One side of a tilting camera head is driven; the other only needs a pivot, and that pivot must also let the camera's wires out. Please design it. We need 150 a year.

Measured outward from the camera block's side face:
- The block's wall is 8 thick, with the camera's room behind it.
- A seal of 10 x 15 x 2.2 sits in the fork from 1.9 to 4.1, and a bearing of 10 x 19 x 5 from 5 to 10.
- The space beyond is free to 18. The pivot goes in from there, through bearing and seal.

Five wires of 0.9 mm pass through, and they flex as the camera tilts by 90 degrees each way. The joint with the block must be tight against 10 m of water and 1.5 bar of gas.

The worst knock is 270 N across the camera; assume that this bearing takes all of it.

The wires want a hole and the knock wants steel round it. A 4.5 mm bore takes five 0.9 mm wires loosely, and its outer mouth is chamfered by 0.8 where they bend.

The trunnion screws into the block's wall with an M8 x 0.75 thread; the fine pitch leaves more wall over the bore. A 10 mm shoulder seats on the block's face. Between shoulder and thread, a relief of 6.7 holds a 1 mm O-ring that seals the joint. The ring needs a smooth 8.2 bore in the block, so the block's thread starts only 2.8 below its face. The first 1.2 of that bore tapers in from 8.84, so that the ring enters uncut.

The 10 mm journal carries seal and bearing. It is 420 stainless, turned, with the seal's track hardened and ground. A 12.5 collar at 10.2 leaves the bearing 0.2 of float, so the driven side alone places the camera. Two pairs of flats, 10 across, take a spanner from outside.

The relief is the weakest section. Even if the shoulder gave no support, 270 N at 10.3 would bend it with 2,780 / 23.5 = 118 MPa, which tempered 420 bears easily.

CAD program (build123d, mm):

```python
"""Trunnion. Hollow for the camera's leads; M8 x 0.75 into the block with thread lock, and an O-ring in the relief, which lies past the block's lead-in."""

from build123d import *

UP = (0, 0, 1)
GROOVE = {1: (1.6, 0.75), 1.5: (2.1, 1.15), 2: (2.7, 1.5)}  # width and depth for a cord, after ISO 3601-2
SLIP = 0.04  # off a shaft or spigot that slides in
TILT_BOSS_X = 36
BLOCK_HALF = 27
TRUNNION_END = 19
TRUNNION_GLAND = 8.2
TRUNNION_RAMP = 1.2
TRUNNION_THREAD = TRUNNION_RAMP + GROOVE[1][0]


def at_z(z):
    return Plane.XY.offset(z)


def outline(*corners, mode=Mode.ADD):
    """A polygon; a third number rounds that corner."""
    points = [c[:2] for c in corners]
    if sum(a[0] * b[1] - a[1] * b[0] for a, b in zip(points, points[1:] + points[:1])) < 0:
        points.reverse()
    with BuildSketch(mode=Mode.PRIVATE) as shape:
        Polygon(*points, align=None)
        for u, v, r in (c for c in corners if len(c) == 3):
            fillet(shape.vertices().sort_by_distance((u, v, 0))[0], r)
    add(shape.sketch, mode=mode)


def turn(*rows):
    """Revolves rows of (diameter, z) about z; a third number chamfers that corner."""
    corners, points = [Vector(row[0] / 2, row[1]) for row in rows], []
    for k, (row, here) in enumerate(zip(rows, corners)):
        beside = (corners[k - 1], corners[(k + 1) % len(rows)])
        points += [here + (other - here).normalized() * row[2] for other in beside] if len(row) == 3 else [here]
    with BuildSketch(Plane.XZ, mode=Mode.PRIVATE) as half:
        outline(*[(p.X, p.Y) for p in points])
    revolve(half.sketch, Axis.Z)


def flats(across, z0, z1):
    """Mills a square on a shaft."""
    with BuildSketch(at_z(z0), mode=Mode.PRIVATE) as waste:
        Circle(2 * across)
        Rectangle(across - 2 * SLIP, across - 2 * SLIP, mode=Mode.SUBTRACT)
    extrude(waste.sketch, z1 - z0, dir=UP, mode=Mode.SUBTRACT)


end, collar, root = TRUNNION_END - BLOCK_HALF, TILT_BOSS_X + 1.2 - BLOCK_HALF, TRUNNION_GLAND - 2 * GROOVE[1][1]
with BuildPart() as trunnion:
    turn((4.5, end, 0.3), (8, end, 0.5), (8, -TRUNNION_THREAD), (root, -TRUNNION_THREAD), (root, -TRUNNION_RAMP), (8, -TRUNNION_RAMP),
         (8, 0), (10, 0, 0.3), (10, collar), (12.5, collar), (12.5, collar + 3.5, 0.3), (4.5, collar + 3.5, 0.8))
    flats(10, collar + 1, collar + 3.5)

result = trunnion.part
```
